The column lift of a radial drilling machine needs its driving pinion shaft, 40 a year. Heights count from the underside of the lower bearing: the shaft stands upright in two ball bearings of 25 x 52 x 15 mm at 0 to 15 and 40 to 55 mm, whose outer rings bear on a 25 mm land between them, takes a coupling of 20 mm bore from 59 to 91 mm, and drives a 123-tooth wheel of module 3, 210 mm away, whose teeth lie 25 to 37 mm below the datum. The motor turns at 1,400 rpm, the coupling slips at 8 N m, the teeth run in oil over a floor 51 mm below the datum, and the shaft with its bearings enters the case through a 70 mm hole.

A centre distance of 210 mm at module 3 leaves 17 teeth beside the wheel's 123. They are hobbed directly on the shaft, which saves a joint, and their 57 mm tip circle passes the 70 mm hole.

The tooth force is small: 8 N m / 0.0255 m = 314 N. Wear matters more, as each tooth meshes 123 / 17 = 7 times as often as one on the wheel. So I take 42CrMo4, turn and hob it, and induction harden the teeth.

The 31 mm neck forms a shoulder under the lower bearing, and a circlip sits over the upper one. With the housing's land between them, they hold the shaft both ways. The bearing seat is ground to 25.01 mm, so that the inner rings do not creep.

A 6 mm key, 25 mm long, drives the 20 mm end. 8 N m / 10 mm is 800 N, or 17 MPa on its 19 x 2.5 mm of straight flank.

The model, in CadQuery:

```python
"""Lift pinion. It stands upright as in use; the underside of the lower bearing, from which the brief counts, is at z = 103."""

import math
import cadquery as cq

KEY = {12: (4, 4, 2.5, 1.8), 19: (6, 6, 3.5, 2.8), 20: (6, 6, 3.5, 2.8), 24: (8, 7, 4, 3.3), 25: (8, 7, 4, 3.3), 28: (8, 7, 4, 3.3), 30: (8, 7, 4, 3.3),
       40: (12, 8, 5, 3.3), 50: (14, 9, 5.5, 3.8)}  # DIN 6885 by shaft: width, height, depth in shaft, in hub
BEARING = {"6005": (25, 47, 12), "6009": (45, 75, 16), "7202": (15, 35, 11), "6204": (20, 47, 14), "6205": (25, 52, 15),
           "7008": (40, 68, 15), "32006": (30, 55, 17), "32009": (45, 75, 20), "32907": (35, 55, 14)}
K5 = 0.01
CIRCLIP = {25: (23.9, 1.3, 1.2), 30: (28.6, 1.6, 1.5), 40: (37.5, 1.85, 1.75), 45: (42.5, 1.85, 1.75), 50: (47, 2.15, 2)}  # DIN 471 by shaft: groove's diameter and width, thickness
LIFT_MODULE = 3
LIFT_PINION = 17
LIFT_GEAR_Z = (66, 94)
LIFT_KEY_L = 25
PINION_BEARING_Z = (103, 143)
PINION_END_D = 20
PINION_KEY_Z = 178
COUPLING_Z = (162, 242)


def turned(*profile):
    """A closed profile of (diameter, z), revolved about z."""
    return cq.Workplane("XZ").polyline([(d / 2, z) for d, z in profile]).close().revolve(360, (0, 0, 0), (0, 1, 0))


def stepped(start, *steps, lead=0.5):
    """A shaft from z = start through steps of (diameter, to z), with a lead-in at both ends."""
    profile, z = [], start
    for d, to in steps:
        profile += [(d, z), (d, to)]
        z = to
    first, last = steps[0][0], steps[-1][0]
    return turned((first - 2 * lead, start), (first, start + lead), *profile[1:-1], (last, z - lead), (last - 2 * lead, z), (0, z), (0, start))


def circlip_groove(d, z):
    """The groove for a circlip that bears on a face at z and lies above it."""
    root, wide, _ = CIRCLIP[d]
    return turned((root, z), (d + 1, z), (d + 1, z + wide), (root, z + wide))


def key_seat(d, z, length):
    """The closed seat of a parallel key in a shaft, on its +x side."""
    width, height, deep, _ = KEY[d]
    return cq.Workplane("YZ").workplane(offset=d / 2 - deep).center(0, z).slot2D(length, width, 90).extrude(height)


def gear(module, teeth, zs, backlash=0.06):
    """A spur gear with involute teeth of 20 degrees, one of them on +x. backlash: in modules, off each tooth."""
    pitch = module * teeth / 2
    base, tip, root = pitch * math.cos(math.radians(20)), pitch + module, pitch - 1.25 * module

    def involute(r):
        angle = math.acos(min(base / r, 1))
        return math.tan(angle) - angle

    def flank(r, tooth, side):
        half = (math.pi / 2 - backlash) / teeth + involute(pitch) - involute(r)
        angle = 2 * math.pi * tooth / teeth + side * half
        return r * math.cos(angle), r * math.sin(angle)

    radii = [base + (tip - base) * share for share in (0, 0.15, 0.4, 0.7, 1)]
    outline = cq.Workplane("XY", origin=(0, 0, zs[0])).moveTo(*flank(root, 0, -1))
    for k in range(teeth):
        outline = (
            outline.lineTo(*flank(base, k, -1))
            .spline([flank(r, k, -1) for r in radii[1:]], includeCurrent=True)
            .threePointArc(flank(tip, k, 0), flank(tip, k, 1))
            .spline([flank(r, k, 1) for r in radii[-2::-1]], includeCurrent=True)
            .lineTo(*flank(root, k, 1))
            .threePointArc(flank(root, k + 0.5, 0), flank(root, k + 1, -1))
        )
    return outline.close().extrude(zs[1] - zs[0])


d, _, wide = BEARING["6205"]
teeth = (LIFT_GEAR_Z[0] - 2, LIFT_GEAR_Z[1] + 2)
pinion = (  # shaft seats 6205
    stepped(teeth[0], (31, PINION_BEARING_Z[0]), (d + K5, COUPLING_Z[0]), (PINION_END_D, PINION_KEY_Z + 16))
    .union(gear(LIFT_MODULE, LIFT_PINION, teeth))
    .cut(circlip_groove(d, PINION_BEARING_Z[1] + wide))
    .cut(key_seat(PINION_END_D, PINION_KEY_Z, LIFT_KEY_L))
)

result = pinion
```
